Owners drag a pool cleaner in by its floating cable, with up to 100 N, and none of that may reach the electrical coupling further along. The cable has a soft foamed sheath 10 mm across and lies on the lid of the motor box, on three ribs 5 mm apart that press 0.5 mm into it from below; beside it, 12.5 mm to each side and level with the cable's axis, stand two bosses for 4.2 mm screws. What is needed is the upper half of this anchorage, 12,000 a year, for use under chlorinated water.

I make it a small saddle in glass-filled polypropylene, which keeps its shape under the screws and does not corrode as a metal strap might.

The saddle is 14 mm wide and 35 mm long. Its channel is 10 mm across, with three ribs that narrow it to 9 mm. They stand right above the ribs of the lid, so the sheath is nipped between pairs and squeezed by 1 mm in all. A smooth channel would rely on friction alone on a wet sheath, while the ribs leave dents that the cable has to be pulled through.

The flat ears come down on the bosses, level with the cable's axis. That sets the bite, however hard the screws are driven, and protects the cores inside. The ears and the arch over the cable are 3 mm thick, and the screw holes are 4.6 mm. Whether the foamed sheath holds 100 N without creeping has to be tested.

The model, in CadQuery:

```python
"""Cable clamp. Two screws draw it down on the box's lid; three ribs in each jaw then bite into the floating cable's sheath."""

import cadquery as cq

DRAFT = 0.6  # degrees
BOTH = (1, -1)
S42 = (3.4, 4.6, 8.6)
CABLE_D = 10
CLAMP_Y = -130
CLAMP_W = 14
CLAMP_T = 3
CLAMP_BITE = 0.5
CLAMP_RIBS = (-5, 0, 5)
CLAMP_SCREWS = [(0, CLAMP_Y + s * 12.5) for s in BOTH]

r, half = CABLE_D / 2, CLAMP_SCREWS[0][1] - CLAMP_Y

# flat ears with a round hump over the cable
profile = (
    cq.Workplane("YZ")
    .circle(r + CLAMP_T)
    .extrude(CLAMP_W, both=True)
    .union(cq.Workplane("XY").box(2 * CLAMP_W, 2 * half + 12, 2 * CLAMP_T))
)
outline = cq.Sketch().rect(CLAMP_W, 2 * half + 10).vertices().fillet(3)
clamp = (
    cq.Workplane("XY")
    .placeSketch(outline)
    .extrude(r + CLAMP_T + 1, taper=DRAFT)
    .intersect(profile)
)

# cable channel, narrower at the ribs
ends = (-CLAMP_W, *[x + s * 0.8 for x in CLAMP_RIBS for s in (-1, 1)], CLAMP_W)
for k, (a, b) in enumerate(zip(ends, ends[1:])):
    d = CABLE_D - 2 * CLAMP_BITE * (k % 2)
    clamp = clamp.cut(cq.Workplane("YZ", origin=(a, 0, 0)).circle(d / 2).extrude(b - a))

# screw holes
screws = (
    cq.Workplane("XY", origin=(0, 0, -1))
    .pushPoints([(0, s * half) for s in BOTH])
    .circle(S42[1] / 2)
    .extrude(CLAMP_T + 2)
)

result = clamp.cut(screws)
```
